A floor-standing telescope turns on two horizontal discs, and this part centres the upper one on the lower. Measure from the lower disc's underside. The lower disc fills 0 to 18 mm and has a 16 mm bore; the upper fills 20 to 38 mm and has a 16.5 mm bore. An M10 bolt runs through the middle, with a 30 mm washer at each end and a lock nut on top. The nut will be done up firmly, yet the upper disc must still turn freely and be able to lift by 1 to 2 mm. Pads elsewhere carry the weight. When the base is carried on its side, the lower disc hangs here with about 30 N. It works outdoors in dew and gets no grease. We need 3,000 a year.

The nut has to tighten against something other than the discs. I make the sleeve 39.2 mm long, so the washers close on its ends and leave the upper disc 1.2 mm of lift.

It is turned from aluminium 6061-T6, which doesn't rust and can run dry here because the pads carry the weight. The outside is 16.1 mm: a light press in the lower disc's 16 mm bore, and 0.4 mm of play in the upper one. One diameter serves both, so there is no step to turn. The 10.5 mm bore clears the bolt and leaves a 2.8 mm wall. Chamfers of 0.5 mm at both ends start the press fit and let the part go in either way up.

The 30 N load spread over the lower bore is 30 / (16.1 x 18) = 0.1 MPa, which is nothing for aluminium. The end faces carry the nut's clamping, and that decides the material. Done up firmly, to about 25 N m, an M10 nut pulls some 25 / (0.2 x 0.010) = 12,500 N. On the 92 mm² of end face inside the chamfer that is 135 MPa. Acetal would slide better, but that is twice its yield of about 65 MPa, so an acetal sleeve would crush and let the washers bind the discs. Aluminium 6061-T6 yields at about 240 MPa, 1.8 times the load.

The model, in OpenSCAD:

```openscad
// Pivot sleeve, turned from aluminium 6061-T6: the nut's clamping would crush acetal.

$fn = 96;

BOARD = 18;
DISC_GAP = 2;
SLEEVE_D = 16;
SLEEVE_L = 2 * BOARD + DISC_GAP + 1.2; // longer than the two discs, so the bolt can't bind them

d = SLEEVE_D + 0.1;
bore_d = 10.5;
chamfer = 0.5;

eps = 0.01;

difference() {
    union() {
        cylinder(h = chamfer, d1 = d - 2 * chamfer, d2 = d);
        translate([0, 0, chamfer])
            cylinder(h = SLEEVE_L - 2 * chamfer, d = d);
        translate([0, 0, SLEEVE_L - chamfer])
            cylinder(h = chamfer, d1 = d, d2 = d - 2 * chamfer);
    }
    translate([0, 0, -eps])
        cylinder(h = SLEEVE_L + 2 * eps, d = bore_d);
}
```
